- Long side wall of the low frame that holds a robot's load deck. It closes the frame to view and supports the deck's edge.
- Origin: middle of the robot, on the plate that the frame stands on.
- Its outer face is at 287 mm from the centre line, flush with the two end walls. These are 2 mm steel, come round the corners and end at x ±325.
- The deck's edge bar, 15 mm wide, lies above with its underside 63 mm up. It rests here but must lift off.
- Three cross channels, 80 mm wide, butt against the inner face at x -200, 0 and 200.
- Load: up to 2.5 kN down, if the boxes stand at one edge.
- End walls and channels are joined to it for good, then painted together.
- 3,000 a year.

Everything around this wall is straight, and it stands on a plate along its whole length. A flat strip is therefore enough: 650 x 63 mm, laser-cut from 2 mm DC01.

The load only squeezes it. Spread over the edge, 2,500 / (650 x 2) gives about 2 MPa. If the boxes press in one place, the channels behind hold the strip upright, with at most 120 mm between them.

I leave out a folded flange at the top. It would give the deck's bar a wider seat, but the stress does not ask for it, and it would cost a bend on every piece.

Two millimetres matches the end walls, so the corner joints can be welded edge to edge and dressed flush before painting. The same mild steel on both sides of the weld keeps that simple. There are no holes: the deck rests on the upper edge and is fastened elsewhere.

The model, in FreeCAD:

```python
"""Module side, drawn lying flat: X runs along the robot from its middle, Y is the height above the plate, and Z points outward from the inner face, 285 from the robot's centre line."""

import FreeCAD as App
import Part
from FreeCAD import Vector

BASE_H = 300
MODULE_T = 2
DECK_Z = 371
RAIL_X, RAIL = 325, (15, 8)

result = Part.makeBox(2 * RAIL_X, DECK_Z - RAIL[1] - BASE_H, MODULE_T, Vector(-RAIL_X, 0, 0))
Part.show(result)
```
